A motor's front ball bearing, 62 mm outside, must be held in its housing against 343 N of shaft thrust, and this part closes the seat. Take the outer ring's exposed face as the datum: the housing ends 0.15 mm below it and offers four M3 threads on a 73 mm circle, 90° apart.

The outer ring's flat begins at 53.7 mm diameter, while the inner ring turns inside 40.3 mm. A disc 82 mm across spins 4 mm above the datum, and winding insulators stand at a radius of 44.1 mm. The place is dry and reaches about 100 °C. Yearly need: 30,000.

A flat ring does the job, so it is blanked and pierced from 3 mm S355 and then countersunk. The bearing stands 0.15 mm proud of the housing, so the screws clamp the bearing and do not simply pull the plate down on the housing.

The 54 mm bore covers nearly the whole face of the outer ring and stays clear of everything that turns. The outside is 83 mm, which leaves 1.6 mm of metal beyond the screw heads and 2.6 mm to the insulators.

The spinning disc passes only 1 mm above the plate, so the heads must be sunk flush. Their countersinks take about 1.7 mm of the thickness. Thrust alone loads each screw with 343 / 4 = 86 N.

CAD program (CadQuery, mm):

```python
"""Bearing retainer."""

import cadquery as cq

CLEAR = {3: 3.4, 4: 4.5, 6: 6.6}  # clearance holes
RETAINER_D = 83
RETAINER_BORE = 54
RETAINER_T = 3
RETAINER_PCD = 73

result = (
    cq.Workplane("XY")
    .circle(RETAINER_D / 2)
    .circle(RETAINER_BORE / 2)
    .extrude(RETAINER_T)
    .faces(">Z")
    .workplane(origin=(0, 0, RETAINER_T))
    .polarArray(RETAINER_PCD / 2, 45, 360, 4)
    .cskHole(CLEAR[3], 2.24 * 3, 90)  # ISO 10642
)
```
